Ten M8 x 35 screws of class 12.9 fasten a robot's lower arm to its elbow reducer. They lie on a 52 mm circle, have heads 13 mm across, and pass through a floor of cast aluminium A356-T6, 18 mm thick, into the reducer's steel output. We want a part between heads and floor that keeps the aluminium from yielding.

Take the joint's axis as datum. The floor lies at the bottom of a round recess, 66 mm across. A 28 mm cable hole runs through its centre and must stay clear. At least 10 mm of thread must remain in the reducer. The joint has to carry 900 N m at peak by friction, so each screw is tightened to about 27 kN. The place is dry and under a cover.

Under a bare head, 27 kN presses on the ring between 13 and 9 mm diameter, 69 mm²: 390 MPa, far beyond what cast A356 bears. One common steel ring spreads the load. Ten screws over its 1880 mm² face make 144 MPa on average.

The outside is 65 mm, which just carries the heads' outer edges (52 + 13) and drops into the 66 mm recess. The 32 mm bore stays clear of the cable hole. A thickness of 5 mm leaves 35 - 18 - 5 = 12 mm of thread in the reducer.

A single ring also beats ten washers, since it goes in as one piece at the bottom of a recess.

S355 plate is strong enough and cuts cleanly by laser. The ten 9 mm holes are drilled in a jig, and zinc plating keeps rust away.

CAD program (build123d, mm):

```python
"""Elbow clamp ring."""

import math
from dataclasses import dataclass, replace
from build123d import *

Z = Vector(0, 0, 1)
CUT = Mode.SUBTRACT
PITCH = {2.5: 0.45, 3: 0.5, 4: 0.7, 5: 0.8, 6: 1, 8: 1.25, 10: 1.5, 12: 1.75}
CLEARANCE = {2.5: 2.9, 3: 3.4, 4: 4.5, 5: 5.5, 6: 6.6, 8: 9, 10: 11, 12: 13.5}
CAP = "ISO4762"
LEAD_IN = 0.5


def polar(radius, angle):
    return radius * math.cos(math.radians(angle)), radius * math.sin(math.radians(angle))


def ring(circle, count, z=0, start=None):
    start = 180 / count if start is None else start
    return tuple((*polar(circle / 2, start + 360 * k / count), z) for k in range(count))


def spot(place, point):
    return (place * Pos(Vector(point))).position


def heading(place, way):
    return spot(place, way) - place.position


@dataclass(frozen=True)
class Screws:
    """Like screws in one joint face. way points to their heads; grip is what they clamp, sink the counterbore over it, wall what they pass beyond the face."""
    points: tuple
    way: Vector
    d: float
    length: float
    grip: float
    kind: str = CAP
    sink: float = 0
    wall: float = 0
    washer: float = 0
    nut: bool = False

    @property
    def thread_depth(self):
        return self.wall + 2.5 * PITCH[self.d] if self.wall else self.length - self.grip - self.washer + 2 * PITCH[self.d]

    @property
    def drill_depth(self):
        return self.thread_depth + (0 if self.wall else 2 * PITCH[self.d])

    @property
    def size(self):
        return f"{self.kind} M{self.d}x{self.length}"

    def moved(self, place):
        return replace(self, points=tuple(spot(place, p) for p in self.points), way=heading(place, self.way))


@dataclass(frozen=True)
class Seat:
    """A machined bore: its mouth, the way out, its size, and its lead-in chamfer. over: how far the cut clears above the mouth."""
    mouth: tuple
    way: Vector
    d: float
    depth: float
    lead: float = 0
    over: float = 0

    def moved(self, place):
        return replace(self, mouth=spot(place, self.mouth), way=heading(place, self.way))


def cord_seat(mouth, size):
    """The recess of a face O-ring."""
    return Seat(mouth, Z, size[0] + 2 * size[1], 0.75 * size[1])


@dataclass(frozen=True)
class Reducer:
    """A bought reducer. Its output face lies on z = 0 and its case above."""
    case: tuple  # diameter, top
    flange: tuple  # diameter, from, to
    flange_bolts: tuple  # circle, count, thread, length
    output: float
    pilot: float  # how deep the output sits in its link
    output_bolts: tuple  # circle, count, thread, length, grip
    dowel: tuple  # diameter, length, radius
    bore: float
    shaft: tuple  # input: diameter, inner end, outer end
    shaft_bolts: tuple  # circle, count, thread, length, grip
    clamp: tuple = (0, 0, 0)  # steel ring under the output screws: across, bore, thickness
    port: tuple = ()  # where old grease leaves the output face: radius, angle
    output_kind: str = CAP

    @property
    def case_screws(self):
        circle, count, d, length = self.flange_bolts
        return Screws(ring(circle, count, self.flange[2]), -Z, d, length, self.flange[2] - self.flange[1])

    @property
    def output_screws(self):
        return Screws(ring(*self.output_bolts[:2]), -Z, *self.output_bolts[2:], self.output_kind, washer=self.clamp[2])

    @property
    def input_screws(self):
        return Screws(ring(*self.shaft_bolts[:2], self.shaft[2]), Z if self.shaft[2] > 0 else -Z, *self.shaft_bolts[2:])

    @property
    def case_seat(self):
        return Seat((0, 0, self.flange[2]), -Z, self.case[0], self.case[1] - self.flange[2] + 1, LEAD_IN)

    @property
    def output_seat(self):
        return Seat((0, 0, self.pilot), Z, self.output, self.pilot, LEAD_IN)

    @property
    def dowel_seat(self):
        return Seat((self.dowel[2], 0, 0), Z, self.dowel[0], self.dowel[1] / 2 + 0.5)

    @property
    def port_seat(self):
        return cord_seat((*polar(*self.port), 0), PORT_CORD)


ELBOW_UNIT = Reducer((142, 66), (166, 17, 33), (154, 12, 6, 30), 114, 3, (52, 10, 8, 35, 18), (8, 16, 47), 31, (54, 22, 79), (43, 6, 4, 12, 5.5), (65, 32, 5), (47, -115))
PORT_CORD = (6, 2)
unit = ELBOW_UNIT

d, hole, thick = unit.clamp
with BuildPart() as plate:
    with BuildSketch():
        Circle(d / 2)
        Circle(hole / 2, mode=CUT)
        with Locations(*unit.output_screws.points):
            Circle(CLEARANCE[unit.output_screws.d] / 2, mode=CUT)
    extrude(amount=thick)

result = plate.part
```
